This block guides the plunger of a hand crimping tool and stops its handle. Positions: forward of the handle's pivot, and above the floor of the steel channel that holds it, 16 mm wide inside with 2.5 mm bends.
- Plunger axis: 18.5 mm up. Rod 7 mm; rear head 10 mm, with a cross pin that travels from 30 to 51 mm forward.
- Return spring round the rod, 9.8 mm outside; front end at 72.5 mm.
- A 13 mm collar on the rod draws back to 77.3 mm.
- Links 10.6 mm wide rise from the cross pin.
- Handle walls, 11.2 mm apart inside and 13.6 mm outside, land 20.8 mm up, from 33 to 47 mm, with 1.2 kN; opening, they strike a face at 23.5 mm, 10.5 to 18.5 mm up.
- Side load from the plunger: 1.4 kN, downward.
- Fixings: 4 mm cross pin at 49 mm, 10 mm up; 2.9 mm screw through the floor at 81 mm.
- 30,000 a year.

Guide, spring seat and both stops fit in one moulding of PA6-GF30, 61.5 mm long and 15.8 mm wide. It narrows to 11 mm below to clear the channel's bends.

The plunger is held at two places: the rod in a 7.2 mm bore, 4 mm long, and the head in a 10.2 mm track that also houses the spring. The head presses on a strip 9.5 mm long and, where the full side load comes, with the cross pin at 42 mm, about 3.3 mm wide, as the trough's draft lowers its floor: 1,400 / 31 = 45 MPa. The track opens upward into an 11 mm trough for the links. In front, a 13.5 mm hood lets the collar draw back.

The top lies flat at 20.8 mm for the handle's walls: 1,200 N on two strips of 1.2 × 13 mm is 38 MPa. The tail stands square to meet them on opening.

The mould parts on the middle plane. Coring from both sides leaves 2.5 mm walls, with a boss round the cross pin. Slides form the hood and bore, the track and trough, and the screw's pilot hole.

The model, in FreeCAD:

```python
"""Guide block. x runs rearward, with the handle's pivot at x = 153; z runs up, with the channel's floor at z = 1.5."""

import FreeCAD as App
import Part
from FreeCAD import Vector
from math import cos, radians, sin, tan

BODY_T, BODY_W, BODY_BEND = 1.5, 19, 2.5
BAY = BODY_W / 2 - BODY_T  # half the inside width
AXIS_Z = 20  # cable and plunger
PIN_D = 4
GUIDE_PIN = (104, 0, 11.5)
GUIDE_FRONT, GUIDE_ROOF, GUIDE_W, GUIDE_TOP, RIDGE_R = 68, 82.5, 15.8, 26, 8
GUIDE_HOOD, HOOD_D, GUIDE_SEAT, GUIDE_TROUGH, GUIDE_LAND, GUIDE_REAR = 76.5, 13.5, 80.5, 97, 120, 129.5
GUIDE_DECK, GUIDE_SIDE, GUIDE_TAIL, GUIDE_WALL, GUIDE_BOSS_D, GUIDE_RIB = 12.5, 22.3, 20, 2.5, 8.5, 114
GUIDE_BORE, TRACK_D, TROUGH_W, TROUGH_Z = 7.2, 10.2, 11, 15.3
FLOOR_SCREW_X = 72
PILOT_D = 2.4
PILOT_L = 9
DRAFT, CORE_R = 1, 0.7
HANDLE_T = 1.2
HANDLE_W = 13.6
BREAK = 0.3

SLOPE = tan(radians(DRAFT))
X, Y, Z = Vector(1, 0, 0), Vector(0, 1, 0), Vector(0, 0, 1)


def lean(y):
    """How far the draft brings a face in at y."""
    return (y - (HANDLE_W / 2 - HANDLE_T)) * SLOPE


def polygon_face(points):
    return Part.Face(Part.makePolygon(points + points[:1]))


def guide_mouth(beyond=0):
    """The hood that the rod's collar draws back into, and the rod's bore."""
    depth, seat = GUIDE_HOOD - GUIDE_FRONT, GUIDE_SEAT - GUIDE_FRONT
    rim = HOOD_D + (depth + beyond) * SLOPE
    profile = [(0, -beyond), (rim, -beyond), (HOOD_D, depth), (GUIDE_BORE, depth), (GUIDE_BORE, seat), (0, seat)]
    face = polygon_face([Vector(GUIDE_FRONT + x, d / 2, AXIS_Z) for d, x in profile])
    return face.revolve(Vector(GUIDE_FRONT, 0, AXIS_Z), X, 360)


def trough_square(x, width):
    """The trough's section at x."""
    half, z = width / 2, TROUGH_Z + TROUGH_W / 2
    corners = [(-half, -half), (half, -half), (half, half), (-half, half), (-half, -half)]
    return Part.makePolygon([Vector(x, dy, z + dz) for dy, dz in corners])


def guide_room():
    """The track of spring and plunger head, and the open trough of the links."""
    end = GUIDE_REAR + 1
    track = Part.makeCylinder(TRACK_D / 2, end - GUIDE_SEAT, Vector(GUIDE_SEAT, 0, AXIS_Z), X)
    length = end - GUIDE_TROUGH
    width = TROUGH_W + 2 * length * tan(radians(DRAFT / 2))
    trough = Part.makeLoft([trough_square(GUIDE_TROUGH, TROUGH_W), trough_square(end, width)], True, True)
    return track.fuse(trough)


def guide_pilot():
    return Part.makeCylinder(PILOT_D / 2, PILOT_L, Vector(FLOOR_SCREW_X, 0, BODY_T))


def core_outline(x1, x2, z1, z2, r, y):
    """A rectangle with rounded corners, across y."""
    s = r * (1 - cos(radians(45)))

    def line(xa, za, xb, zb):
        return Part.LineSegment(Vector(xa, y, za), Vector(xb, y, zb)).toShape()

    def arc(xa, za, xm, zm, xb, zb):
        return Part.Arc(Vector(xa, y, za), Vector(xm, y, zm), Vector(xb, y, zb)).toShape()

    return Part.Wire(
        [
            line(x1 + r, z1, x2 - r, z1),
            arc(x2 - r, z1, x2 - s, z1 + s, x2, z1 + r),
            line(x2, z1 + r, x2, z2 - r),
            arc(x2, z2 - r, x2 - s, z2 - s, x2 - r, z2),
            line(x2 - r, z2, x1 + r, z2),
            arc(x1 + r, z2, x1 + s, z2 - s, x1, z2 - r),
            line(x1, z2 - r, x1, z1 + r),
            arc(x1, z1 + r, x1 + s, z1 + s, x1 + r, z1),
        ]
    )


# one half, with its draft along y
foot, side = BAY - BODY_BEND, GUIDE_W / 2
length = GUIDE_REAR - GUIDE_FRONT + 2
start = GUIDE_FRONT - 1
centre = Vector(start, 0, AXIS_Z)
top = Vector(start, 0, AXIS_Z + RIDGE_R)
middle = Vector(start, RIDGE_R * sin(radians(22.5)), AXIS_Z + RIDGE_R * cos(radians(22.5)))
last = Vector(start, RIDGE_R * sin(radians(45)), AXIS_Z + RIDGE_R * cos(radians(45)))
ridge_wire = Part.Wire(
    [
        Part.LineSegment(centre, top).toShape(),
        Part.Arc(top, middle, last).toShape(),
        Part.LineSegment(last, centre).toShape(),
    ]
)
ridge = Part.Face(ridge_wire).extrude(X * length)
plan = polygon_face(
    [
        Vector(GUIDE_FRONT + lean(0), 0, 0),
        Vector(GUIDE_REAR - lean(0), 0, 0),
        Vector(GUIDE_REAR - lean(side), side, 0),
        Vector(GUIDE_FRONT + lean(side), side, 0),
    ]
).extrude(Z * (2 * AXIS_Z))
guide = polygon_face(
    [
        Vector(start, 0, BODY_T),
        Vector(start, foot, BODY_T + foot * SLOPE),
        Vector(start, foot, GUIDE_DECK + lean(foot)),
        Vector(start, side, GUIDE_DECK + lean(side)),
        Vector(start, side, GUIDE_TOP - lean(side)),
        Vector(start, 0, GUIDE_TOP - lean(0)),
    ]
).extrude(X * length)
guide = guide.fuse(ridge).common(plan)
for x, z in ((GUIDE_ROOF, GUIDE_SIDE), (GUIDE_LAND, GUIDE_TAIL)):
    inner, outer = -1, side + 1
    x_end, z_end = x + GUIDE_REAR, z + GUIDE_TOP
    above = Part.makeWedge(
        x - lean(inner), inner, z - lean(inner), z - lean(outer), x - lean(outer),
        x_end, outer, z_end, z_end, x_end,
    )
    guide = guide.cut(above)

# coring
flare = BAY * SLOPE
low, high = BODY_T + GUIDE_WALL, GUIDE_DECK - BREAK
for front, rear in ((GUIDE_HOOD, GUIDE_RIB), (GUIDE_RIB + GUIDE_WALL, GUIDE_REAR - GUIDE_WALL)):
    bottom = core_outline(front, rear, low, high, 1, GUIDE_WALL / 2)
    opening = core_outline(
        front - flare, rear + flare, low - flare, high + flare, 1 + flare, GUIDE_WALL / 2 + BAY
    )
    core = Part.makeLoft([bottom, opening], True, True)
    core = core.makeFillet(CORE_R, [e for e in core.Edges if e.BoundBox.YMax < GUIDE_WALL])
    guide = guide.cut(core)

boss = Part.makeCone(GUIDE_BOSS_D / 2, GUIDE_BOSS_D / 2 - side * SLOPE, side, Vector(*GUIDE_PIN), Y)
guide = guide.fuse(boss).removeSplitter()
guide = guide.fuse(guide.mirror(Vector(0, 0, 0), Y)).removeSplitter()

pin = Part.makeCylinder(PIN_D / 2, BODY_W, Vector(*GUIDE_PIN) - Y * (BODY_W / 2), Y)
result = guide.cut(guide_mouth(1)).cut(guide_room()).cut(guide_pilot()).cut(pin).removeSplitter()
Part.show(result)
```
